This part closes the top of a cage of four UV-C lamps and ties it to the mast. Datum: the mast's axis, at the top face of the cage's core, z up.

The mast is a painted 46 mm tube that may be 0.4 mm oversize. On the core lies a round plate, 153 across and 2 thick, holding four lamp sockets on a radius of 63. Their nuts are 21 mm over the corners and reach z 7; their tails reach z 16, with wires beside them. Four spacers with M4 threads stand on the plate at radius 39.5, midway between the lamps, and end at z 27. Another fitting starts at z 65.

The cage weighs about 2.5 kg, and a push on it can bring 60 N sideways here. UV-C and fog all day; the sockets must stay covered. 100 a year.

A round cover centred on a tube is a turning job, and 6061-T6 aluminium stands UV-C where most plastics would not.

The cap is a cup of 157 mm outside and 150 inside. The socket nuts reach a radius of 73.5, so they clear the wall by 1.5 mm. The roof's underside is at z 27, where the spacers end, and the roof is 5 mm thick. Four M4 screws through it draw plate, core and cap together. A rebate of 153.6 mm, 2.1 deep, takes the plate and centres it.

Above the roof a collar, 67 across and 13 high, holds the mast. Its bore is 46.7, for the largest tube with its paint. Two M5 set screws, 90° apart, take up the play by pressing the tube against the far side. The collar's 10 mm wall gives them their full thread.

The outer edge is rounded at 10 mm, so that fog runs off. Powder coat finishes it. The collar's bore and threads are masked: a coat of 0.08 mm would take 0.16 mm off the bore, and the largest tube, with as much paint, leaves only 0.14 mm.

The part in FreeCAD (millimetres):

```python
"""Upper cap."""

import math

import FreeCAD as App
import Part
from FreeCAD import Vector

CLEAR = {3: 3.4, 4: 4.5, 5: 5.5, 6: 6.6, 8: 9}  # ISO 273, medium
POLE_D = 46
CAP_D, CAP_H, CAP_R, CAP_BORE, CAP_DEPTH, COLLAR = 157, 32, 10, 150, 27, (67, 13)
SOCKET_PLATE_D = 153
SOCKET_PLATE_T = 2
PORT_R = 39.5
UP = Vector(0, 0, 1)


def sin(degrees):
    return math.sin(math.radians(degrees))


def cos(degrees):
    return math.cos(math.radians(degrees))


def polar(radius, angle, centre=(0, 0)):
    return (centre[0] + radius * cos(angle), centre[1] + radius * sin(angle))


def circle_of(radius, count, first=0, centre=(0, 0)):
    return [polar(radius, first + 360 * k / count, centre) for k in range(count)]


def rods(d, points, span):
    return [Part.makeCylinder(d / 2, span[1] - span[0], Vector(x, y, span[0])) for x, y in points]


def rounded(points):
    """A face in the XZ plane inside corners (r, z) or, for square corners, (r, z, radius)."""
    corners = [Vector(p[0], 0, p[1]) for p in points]
    ends = []  # where each corner starts and stops
    arcs = {}
    for i, p in enumerate(points):
        corner = corners[i]
        if len(p) == 3:
            back = (corners[i - 1] - corner).normalize() * p[2]
            ahead = (corners[(i + 1) % len(corners)] - corner).normalize() * p[2]
            middle = corner + (back + ahead) * (1 - cos(45))
            arcs[i] = Part.Arc(corner + back, middle, corner + ahead).toShape()
            ends.append((corner + back, corner + ahead))
        else:
            ends.append((corner, corner))
    edges = []
    for i in range(len(points)):
        edges.append(Part.LineSegment(ends[i - 1][1], ends[i][0]).toShape())
        if i in arcs:
            edges.append(arcs[i])
    return Part.Face(Part.Wire(edges))


def turned(*profile):
    """Revolves corners (r, z) or (r, z, radius) about z."""
    return rounded(profile).revolve(Vector(0, 0, 0), UP, 360)


POLE_SEAT = POLE_D + 0.7  # for tube up to 0.4 over size, and its paint; the set screws take up the rest
COLLAR_GRUBS = [(a, CAP_H + COLLAR[1] / 2) for a in (45, 135)]


def radial_rods(d, places, radius):
    return [Part.makeCylinder(d / 2, radius, Vector(0, 0, z), Vector(*polar(1, bearing), 0))
            for bearing, z in places]


def cap_outside():
    """From the collar's end to the rim, which is z = 0."""
    top = CAP_H + COLLAR[1]
    return [(COLLAR[0] / 2 - 1.5, top), (COLLAR[0] / 2, top - 1.5), (COLLAR[0] / 2, CAP_H), (CAP_D / 2, CAP_H, CAP_R), (CAP_D / 2, 0)]


def cap_inside():
    rebate = SOCKET_PLATE_D / 2 + 0.3
    return [(rebate, 0), (rebate, SOCKET_PLATE_T + 0.1), (CAP_BORE / 2, SOCKET_PLATE_T + 0.1), (CAP_BORE / 2, CAP_DEPTH, CAP_R - 3),
            (POLE_SEAT / 2 + 0.5, CAP_DEPTH), (POLE_SEAT / 2, CAP_DEPTH + 0.5), (POLE_SEAT / 2, CAP_H + COLLAR[1])]


CORE_PORTS = circle_of(PORT_R, 4, 45)


def make_upper_cap():
    cap = turned(*cap_outside(), *cap_inside())
    ports = rods(CLEAR[4], CORE_PORTS, (CAP_DEPTH, CAP_H))
    grubs = radial_rods(5, COLLAR_GRUBS, COLLAR[0])
    return cap.cut(ports + grubs)


result = make_upper_cap()
Part.show(result)
```
